This wall closes the right end of a rice channel between four 50 mm rollers, whose ends lie at x 92.5; the rice pushes it outward with some 90 N toward a steel plate at x 101. From the lower rear roller's axis (y back, z up), the others lie at (27, 46), (−53.5, 25) and (−53.5, 77), all on 12 mm shafts that run on past this wall; to set the rice's thickness the front two swing, the lower between y −57.5 and −49.6, the upper between −62 and −45. The steel plate backs the wall only below and behind a line through (−36, 9), (−24, 39) and (34, 91). The wall hangs on an 8 mm boss at (54, 117), stands on a ledge at (−29 to −26, −3), backs on an 8 mm rod at (48, 79) and lets an 8 mm light beam through at (−6, 95). Two guide plates snap in with tabs 10 × 3 mm, centred at (30.7, 85.6) and (39, 103.8), sloping 65.5°, and at (−41.4, 120.6) and (−27.8, 147.3), sloping 63°; it lifts out by hand for washing, 800 a year.

The outline follows the rollers' shafts, rod and boss, and needs ribs on one side. Injection moulding gives that in one piece, and PP sheds rice and bears hot water.

The wall is 3 mm thick with its inner face at x 93.2, so it clears the roller ends by 0.7 mm. A tongue reaches forward into the wedge between the two front rollers, where rice would otherwise escape. It lies under the upper front shaft, so the wall is lifted 12 mm, drawn up and back by 5.5 mm and then lifted out. This needs the front rollers at the places given or farther forward: there the tongue passes the shaft by 0.5 mm, and nearer in the shaft bars its way.

Held only at the top, a 3 mm PP wall would bend far outward under 90 N. Three upright ribs and one across therefore reach to 0.3 mm from the steel plate; after that play the plate takes the load where it backs them. About half the rice's area lies beyond the plate's edge, and there the wall spans 84 mm from the plate to the upper tabs. As drawn, the two front ribs end 40 and 29 mm short of the lower of these tabs. A 30 mm strip has 270 mm⁴ with both ribs but only 68 mm⁴ without, so 45 N spread over the span (PP at 1300 MPa) bends it by about 2 mm, and more when the rice is hot. The gap at the upper front roller's end then grows from 0.7 to 2.7 mm, and grains can get through. Both ribs must run on up to z 120, beside that tab; the strip then bends by about 1 mm, still more when hot, and a trial with warm rice must show that no grain passes. The ribs are 1.8 mm thick at the root, 60 % of the wall, to limit sink marks. Their ends are ramped, so the cheek slides in past the plate.

A hook open at the bottom drops over the boss, and the rear edge meets the rod. Four slots, 0.2 mm over size, take the tabs.

The part in build123d (millimetres):

```python
"""Guide cheek. X runs from the machine's middle; the lower rear roller's axis, from which the brief measures, lies at y 288, z 208."""

import math
from functools import cache
from build123d import *

WALL = 3                      # of the mouldings
GUIDE_PIN = (342, 325)


def polar(centre, radius, angle):
    return centre[0] + radius * math.cos(math.radians(angle)), centre[1] + radius * math.sin(math.radians(angle))


def contour(points):
    """A closed wire through corners (u, v) or (u, v, radius)."""
    spots, ends = [Vector(p[0], p[1]) for p in points], []
    for i, p in enumerate(points):
        at, r = spots[i], p[2] if len(p) > 2 else 0
        a, b = (spots[i - 1] - at).normalized(), (spots[(i + 1) % len(spots)] - at).normalized()
        if r:
            half = math.acos(max(-1, min(1, a.dot(b)))) / 2
            ends.append((at + a * (r / math.tan(half)), at + (a + b).normalized() * (r / math.sin(half) - r), at + b * (r / math.tan(half))))
        else:
            ends.append((at, None, at))
    edges = []
    for (start, middle, end), after in zip(ends, ends[1:] + ends[:1]):
        if middle is not None:
            edges.append(Edge.make_three_point_arc(start, middle, end))
        if (after[0] - end).length > 1e-6:
            edges.append(Edge.make_line(end, after[0]))
    return Wire(edges)


def square(u0, u1, v0, v1, r=0):
    return [(u0, v0, r), (u1, v0, r), (u1, v1, r), (u0, v1, r)]


def plane_of(axis, at):
    """Sketch planes: across x (y, z), across y (x, z), across z (x, y)."""
    return {"x": Plane.YZ.offset(at), "y": Plane.XZ.offset(-at), "z": Plane.XY.offset(at)}[axis]


WAY = {"x": Vector(1, 0, 0), "y": Vector(0, 1, 0), "z": Vector(0, 0, 1)}


def prism(axis, shape, start, end):
    """Corners or a face, extruded along an axis."""
    face = Face(contour(shape)) if isinstance(shape, list) else shape
    return Solid.extrude(plane_of(axis, start) * face, WAY[axis] * (end - start))


def tapered(axis, rows, ruled=True):
    """A loft along an axis through rows of (place, corners or wire)."""
    return Solid.make_loft([plane_of(axis, at) * (contour(s) if isinstance(s, list) else s) for at, s in rows], ruled)


def block(x0, x1, y0, y1, z0, z1):
    return Solid.make_box(abs(x1 - x0), abs(y1 - y0), abs(z1 - z0), Plane((min(x0, x1), min(y0, y1), min(z0, z1))))


def peg(at, way, d, length, d_end=None):
    base = Plane(origin=at, z_dir=way)
    return Solid.make_cone(d / 2, d_end / 2, length, base) if d_end else Solid.make_cylinder(d / 2, length, base)


def rods(axis, spots, d, start, end, d_end=None):
    """Cylinders or cones along an axis, one at each spot."""
    way = WAY[axis] * (1 if end > start else -1)
    return [peg(plane_of(axis, start).from_local_coords((u, v, 0)), way, d, abs(end - start), d_end) for u, v in spots]


def cut(*tools):
    for tool in tools:
        add(tool, mode=Mode.SUBTRACT)


ROLL_HALF = 92.5
UNIT_X = 101
TIES = [(328, 185.5), (336, 287)]
ROD_D = 8
RICE_BEAM = (282, 303)
GUIDE_X, TAB_W = ROLL_HALF + 0.7, 10
GUIDE_PLATES = {"base": ((311.5, 281.5), 65.5, 56, (14, 34)), "top": ((238, 315), 63, 62, (16, 46))}  # lower edge, slope, width, places of the tabs


def guide_plane(which):
    edge, slope = GUIDE_PLATES[which][:2]
    return Plane(origin=(0, *polar(edge, WALL, slope - 90)), x_dir=(1, 0, 0), z_dir=(0, *polar((0, 0), 1, slope + 90)))


CHEEK_RIBS, CHEEK_BAR = [(254, 207, 289), (264, 207, 300), (293, 236, 289)], (238, 296, 259)  # upright ribs (y, from, to), and one across (from, to, z)


def guide_cheek(left):
    """Its ribs, ramped at both ends, bear on the steel plate at UNIT_X beside the gap between the two lower rollers, where the rice presses hardest."""
    (y, z), through = GUIDE_PIN, (GUIDE_X, GUIDE_X + WALL)
    outline = [(250.5, 205, 4), (281, 205, 4), (281, 222, 6), (308, 245, 6), (308, 266, 6), (TIES[1][0] - ROD_D / 2, 280, 3), (TIES[1][0] - ROD_D / 2, 312, 3), (y - 4.2, 318, 3), (y - 4.2, z + 4, 4), (y + 4.2, z + 4, 4),
               (y + 4.2, z - 1, 1), (y + 9, z - 1, 1), (y + 9, z + 10, 4), (278, z + 10, 3), (274, 380, 3), (262, 380, 3), (229, 311, 4), (250.5, 290, 6),
               (250.5, 279, 4), (235.5, 263, 2), (235.5, 255, 2), (250.5, 244, 4)]  # its tongue closes the wedge between the two front rollers
    with BuildPart() as cheek:
        add(prism("x", outline, *through))
        root, crest, (start, end, level) = through[1], UNIT_X - 0.3, CHEEK_BAR
        add([tapered("x", [(root, square(at - 0.9, at + 0.9, low, high)), (crest, square(at - 0.75, at + 0.75, low + 6, high - 6))]) for at, low, high in CHEEK_RIBS])
        add(tapered("x", [(root, square(start, end, level - 0.9, level + 0.9)), (crest, square(start + 6, end - 1, level - 0.75, level + 0.75))]))
        cut(rods("x", [RICE_BEAM], 8, *through))
        cut([guide_plane(k) * block(GUIDE_X - 1, GUIDE_X + 5, v - TAB_W / 2 - 0.1, v + TAB_W / 2 + 0.1, -0.1, WALL + 0.1) for k, plate in GUIDE_PLATES.items() for v in plate[3]])
        if left:
            mirror(about=Plane.YZ, mode=Mode.REPLACE)
    return cheek.part


@cache
def make_guide_cheek():
    return guide_cheek(False)


result = make_guide_cheek()
```
